Between a servo motor and the reducer that it drives, something has to centre the one on the other and close the grease room. The reducer's flange is Ø295, with a Ø250 spigot standing 7 mm proud toward the motor and an O-ring in a groove round it. Sixteen M12 screws on Ø272 pass through this piece and the flange into the housing, each pulling 55 kN. The 34 kg motor has a Ø114.3 spigot 4 mm high, and takes four M12 screws on Ø200, 88 N m at peak. Grease is pumped in from this side and may not leak out. Each robot has two such places: 400 a year.

Both centring bores must share one axis, so I turn this as a disc with both cut in one chucking. Aluminium 6061-T6 keeps the weight down, and the load is mostly plain clamping.

The clamping needs care. Under a bare M12 head, 55 kN presses with about 490 MPa, which would crush aluminium. Hardened 24 mm washers bring it down to 180 MPa. Their seats stay free of paint, so that the preload doesn't creep away.

The recess for the reducer's spigot is 10 deep, 3 more than it needs, so the plate always bears on the flange. With 28 mm of thickness that leaves 18 mm, or one and a half diameters of thread for the motor's M12 screws. These four holes run through into the grease, so their screws go in with a thread lock that also seals the threads. A small step round the motor's bore holds an O-ring, and an M10 × 1 hole takes the grease nipple. The rim is Ø298, just over the flange.

The part in CadQuery (millimetres):

```python
"""Motor plate."""

import cadquery as cq

LEAD_IN = 0.8  # chamfer of the recess's mouth and of the rim's edges
CLEAR = {12: 13.5}
MAIN_MOTOR = dict(spigot=114.3, pcd=200, screw=12)
MAIN_REDUCER = dict(body=250, pcd=272, screw=12)
MOTOR_GROOVE = (2.05, 1.15)
MOTOR_PLATE, PLATE_RIM, PLATE_RECESS = 28, 298, 10
GREASE_INLET = (110, 0)

# the rim and the recess
cover = (
    cq.Workplane("XY")
    .circle(PLATE_RIM / 2)
    .extrude(MOTOR_PLATE)
    .cut(cq.Workplane("XY").circle(MAIN_REDUCER["body"] / 2).extrude(PLATE_RECESS))
    .edges("<Z or >Z")
    .chamfer(LEAD_IN)
)

# the motor's register, with the O-ring's step at its mouth
cover = (
    cover.faces(">Z")
    .workplane(origin=(0, 0, MOTOR_PLATE))
    .cboreHole(MAIN_MOTOR["spigot"], MAIN_MOTOR["spigot"] + 2 * MOTOR_GROOVE[0], MOTOR_GROOVE[1])
)
cover = cover.edges(cq.selectors.RadiusNthSelector(0)).edges(">Z").chamfer(0.3)

# the reducer's screws, the motor's screws and the grease inlet
cover = (
    cover.faces(">Z")
    .workplane(origin=(0, 0, MOTOR_PLATE))
    .polarArray(MAIN_REDUCER["pcd"] / 2, 11.25, 360, 16)
    .hole(CLEAR[MAIN_REDUCER["screw"]])
    .faces(">Z")
    .workplane(origin=(0, 0, MOTOR_PLATE))
    .polarArray(MAIN_MOTOR["pcd"] / 2, 45, 360, 4)
    .hole(MAIN_MOTOR["screw"])
    .faces(">Z")
    .workplane(origin=(0, 0, MOTOR_PLATE))
    .pushPoints([GREASE_INLET])
    .hole(10)
)

result = cover
```
